The rear of our pen-shaped syringe needs a cover that also rests in the crook of the thumb. Take the body's rear face as datum.

At rest the plunger, 4.95 mm across, sticks out 28.8 mm behind that face on the axis, and it must slide freely. The body offers an M8 x 0.75 thread, tapped 10.4 mm deep and drilled 11.7. Its face is flat out to a radius of 5.15 mm, and the body is 12.5 mm across. Stay within 45 mm behind the face.

A hand may push sideways on the end with 50 N. The instrument is steam sterilised at 134 °C after every patient, so no water may stay inside. We build 3,000 a year.

A turned piece in 303 does it, drilled from the threaded end. The 5.3 mm bore runs 29.5 mm past the face, 0.7 mm beyond the plunger, and a 1.5 mm hole through the end lets steam in and water out.

The thread reaches 9.2 mm into the body, short of the end of the tapping. A 1.2 mm relief lets the shoulder pull up flat. That relief is the weakest section: a tube of 7 by 5.3 mm. With 50 N at the end, 50 × 32.5 / 22.6 = 72 MPa, which 303 carries easily.

The foot, 10.2 mm across, stays on the body's flat face. Behind it the tail slims to 8.8 mm and ends in a rounded edge for the hand, 32.5 mm from the face.

The model, in CadQuery:

```python
"""Tail."""

from math import radians, tan
import cadquery as cq

POINT = tan(radians(20))  # depth of a 140 degree drill point, per radius
TAIL_R, TAIL_L, TAIL_FOOT = 4.4, 32.5, 5.1
TAIL_THREAD = 8
TAIL_SCREWED = 9.2
TAIL_BORE, TAIL_DEPTH, DRAIN_D, RELIEF_L, RELIEF_R = 5.3, 29.5, 1.5, 1.2, 3.5
TAIL_SPIGOT = [(-TAIL_SCREWED, RELIEF_R), (0.5 - TAIL_SCREWED, TAIL_THREAD / 2), (-RELIEF_L, TAIL_THREAD / 2),
               (-RELIEF_L, RELIEF_R), (0, RELIEF_R)]
TAIL_OUTSIDE = [(0, TAIL_FOOT), (0.2, TAIL_FOOT), (1, TAIL_R), (TAIL_L, TAIL_R)]


def drilled(d, mouth, bottom):
    """A blind hole along X, with the drill's point."""
    point = d / 2 * POINT * (1 if bottom > mouth else -1)
    return (
        cq.Workplane("XY")
        .polyline([(mouth, 0), (mouth, d / 2), (bottom, d / 2), (bottom + point, 0)])
        .close()
        .revolve(360, (0, 0, 0), (1, 0, 0))
    )


start, end = (-TAIL_SCREWED, DRAIN_D / 2), (TAIL_L, DRAIN_D / 2)
profile = (
    cq.Sketch()
    .polygon([start, *TAIL_SPIGOT, *TAIL_OUTSIDE, end, start])
    .vertices(cq.selectors.NearestToPointSelector((1, TAIL_R, 0)))
    .fillet(2)
    .reset()
    .vertices(cq.selectors.NearestToPointSelector((TAIL_L, TAIL_R, 0)))
    .fillet(2.2)
    .reset()
)

tail = (
    cq.Workplane("XY")
    .placeSketch(profile)
    .revolve(360, (0, 0, 0), (1, 0, 0))
    .cut(drilled(TAIL_BORE, -TAIL_SCREWED, TAIL_DEPTH))
)

result = tail
```
